- Housing for two one-way roller clutches that carry a circuit breaker's charging shaft on needles and stop it from swinging back. It sits in a side plate of the drive.
- Positions along the shaft, from the plate's inner face outward:
  - plate: 0 to 6 mm, bored 38 mm
  - clutches: drawn cups, 32 mm outside and 30 mm long, end to end from -1 to 59 mm. They need a seat of 32 N6 (about 31.98 mm) once everything is fitted
  - a latch arm turns with the shaft, its face at -1.2 mm; it must not rub on the plate
  - a bronze thrust ring turns at 59.2 mm
  - from 45 mm on, a flywheel's recess of 50 mm diameter turns round the housing
- Peak torque, passed to the plate: 90 N m, an estimate to be tested.
- Production: 2,000 a year, for indoor use.

A 6 mm plate can't hold 60 mm of clutches, so they need a housing that grips the plate and reaches outward. It is round throughout, so I turn it from C45, with both seats in one holding to keep them true to each other.

Drawn cups are thin and take their shape from the bore, and the jammed rollers press outward. Outside the plate the wall is therefore 7 mm thick. At 46 mm outside diameter it clears the flywheel's recess by 2 mm.

The seat in the plate is 38.05 mm, a press fit of 0.05 mm. The torque puts 90 / 0.019 = 4.7 kN round it. Friction in so short a seat may not hold that, so it is to be tested, and the seat knurled if it slips. The step to 46 mm stops against the plate's outer face.

In the plate the wall is only 3 mm, and pressing in closes the bore by about 0.03 mm. I grind the first 7 mm wider by that amount, to 32.01 mm, so the whole seat ends up at N6.

The inner end stands 1 mm out of the plate and gives the latch arm a face to run against.

CAD program (CadQuery, mm):

```python
"""Clutch sleeve. Its bore is turned straight, and ground wider where it sits in the plate.
Z runs outward along the shaft, and the plate's inner face is at z = 50."""

import cadquery as cq

TIGHT = 0.05  # onto a shaft that is pressed in
CLOSURE = 0.6  # the share of its press fit by which a thin sleeve's bore closes, and is ground wider
N6 = 0.02
MODULE_IN = 50
MODULE_T = 6
MODULE_OUT = MODULE_IN + MODULE_T
SHAFT_CLUTCHES, SHAFT_CLUTCH_L, CLUTCH_SLEEVE_D = 2, 30, 46  # HFL2530: 132 N m together, for a peak of 90 as they keep the shaft from swinging back
CHARGE_NEEDLE, CHARGE_SLEEVE = (32, 12), (38, 44, 1)  # the clutches' outside (the 12 isn't used here); the plate's bore, and how far the inner end stands out of the plate (the 44 isn't used here)
CLUTCH_SLEEVE_X = [MODULE_IN - CHARGE_SLEEVE[2] + k * SHAFT_CLUTCH_L for k in range(SHAFT_CLUTCHES + 1)]

lead = 0.3
bore = CHARGE_NEEDLE[0] - N6
seat_length = MODULE_OUT - CLUTCH_SLEEVE_X[0]

sleeve = (
    cq.Workplane("XY", origin=(0, 0, CLUTCH_SLEEVE_X[0]))
    .circle((CHARGE_SLEEVE[0] + TIGHT) / 2)
    .extrude(seat_length)
    .faces(">Z")
    .workplane()
    .circle(CLUTCH_SLEEVE_D / 2)
    .extrude(CLUTCH_SLEEVE_X[-1] - MODULE_OUT)
    .faces("<Z or >Z")
    .edges()
    .chamfer(lead)
    .faces("<Z")
    .workplane()
    .cboreHole(bore, bore + CLOSURE * TIGHT, seat_length)
)

result = sleeve
```
